Two of these set the forward lean of a stool's cushion, one on each side, 60 mm from the centre line. They stand on a flat, level plate of 240 mm diameter. The cushion's board rests on them, 6° lower toward the front, with its underside 16 mm above the plate at the yaw axis (x = 0, forward positive).

Screws and pins come up from the plate, square to the board. Where they leave the plate's top, the M6 screws are at x = −80.1 and 60.7 mm, and the 6 mm pins at −46.9 and 28.5 mm. The pins locate the board.

With the sitter 150 mm to one side, one wedge takes 1,700 N. The same part must fit left and right. Ten a year.

The job is a fixed slope under pressure. A bar 20 mm wide and 170 mm long has 3,400 mm² of bearing area, so 1,700 N gives 0.5 MPa. Acetal carries that easily and mills cleanly.

The bar runs from x = −95 to 75 mm, which leaves about 15 mm beyond each screw and stays inside the round plate. Its height falls from 26 mm at the back to 8 mm at the front, and passes 16 mm at the axis.

All four holes are square to the slope, so it is milled and drilled in one clamping with the bar tilted by 6°. The screw holes are 6.6 mm. The pin holes are 6.2 mm, close enough to locate the board and loose enough to drop over two pins at once. The section is symmetrical across its width, so one part serves both sides.

The part in build123d (millimetres):

```python
"""Seat wedge."""

import math
from build123d import *

PIPE_D = 28
TOP_Z = 326
DECK_T = 8
DECK_Z = TOP_Z + PIPE_D // 2 + DECK_T
DISC_T = 10
DISC_GAP = 1
DISC_Z = DECK_Z + DISC_T + DISC_GAP
DISC_TOP = DISC_Z + DISC_T
PULLEY_H = 15
RING_T = 8
RING_Z = DISC_TOP + PULLEY_H
OUTER_H = 72
NECK_H = 17
HEAD_H = 19
PLATE_Z = RING_Z + RING_T + OUTER_H + NECK_H + HEAD_H
PLATE_T = 8
SEAT_Z, SEAT_LEAN = 524, 6  # the pan's underside on the axis, and its forward lean; two wedges fix the lean
PAN_NUTS = 120
WEDGE_L, WEDGE_W, PAN_NUTS_X, PAN_PINS_X, PIN_HOLE = 170, 20, (-78, 62), (-45, 30), 6.2
UP = (0, 0, 1)
LEFT = (0, 1, 0)
AHEAD = (1, 0, 0)
SIDES = (-1, 1)
CLEARANCE = {3: 3.4, 4: 4.5, 5: 5.5, 6: 6.6, 8: 9}


def at(x, y, z, up=UP, along=None):
    """A place whose z points up, and whose x points along."""
    return Location(Plane(origin=(x, y, z), x_dir=along or (LEFT if abs(up[0]) > 0.9 else AHEAD), z_dir=up))


PAN_WAY = (math.sin(math.radians(SEAT_LEAN)), 0, math.cos(math.radians(SEAT_LEAN)))
PAN_INSERTS, PAN_PINS = ([(x, s * PAN_NUTS / 2) for x in row for s in SIDES] for row in (PAN_NUTS_X, PAN_PINS_X))
PAN_SCREWS, PLATE_PINS = ([((x - (SEAT_Z - PLATE_Z) * PAN_WAY[0]) / PAN_WAY[2], y) for x, y in row] for row in (PAN_INSERTS, PAN_PINS))  # the same, on the seat plate's underside
SLOPE = math.tan(math.radians(SEAT_LEAN))
WEDGE_HOLES, WEDGE_PINS = ([x + PLATE_T * SLOPE for x, y in row if y > 0] for row in (PAN_SCREWS, PLATE_PINS))
WEDGE_ENDS = [round(sum(WEDGE_HOLES) / 2) + s * WEDGE_L / 2 for s in SIDES]
WEDGE_SECTION = [*[(x, 0) for x in WEDGE_ENDS], *[(x, SEAT_Z - PLATE_Z - PLATE_T - x * SLOPE) for x in WEDGE_ENDS[::-1]]]

with BuildPart() as wedge:
    with BuildSketch(Plane.XZ):
        Polygon(*WEDGE_SECTION, align=None)
    extrude(amount=WEDGE_W / 2, both=True)
    with Locations(*[at(x, 0, 0, PAN_WAY, LEFT) for x in WEDGE_HOLES]):
        Hole(CLEARANCE[6] / 2)
    with Locations(*[at(x, 0, 0, PAN_WAY, LEFT) for x in WEDGE_PINS]):
        Hole(PIN_HOLE / 2)

result = wedge.part
```
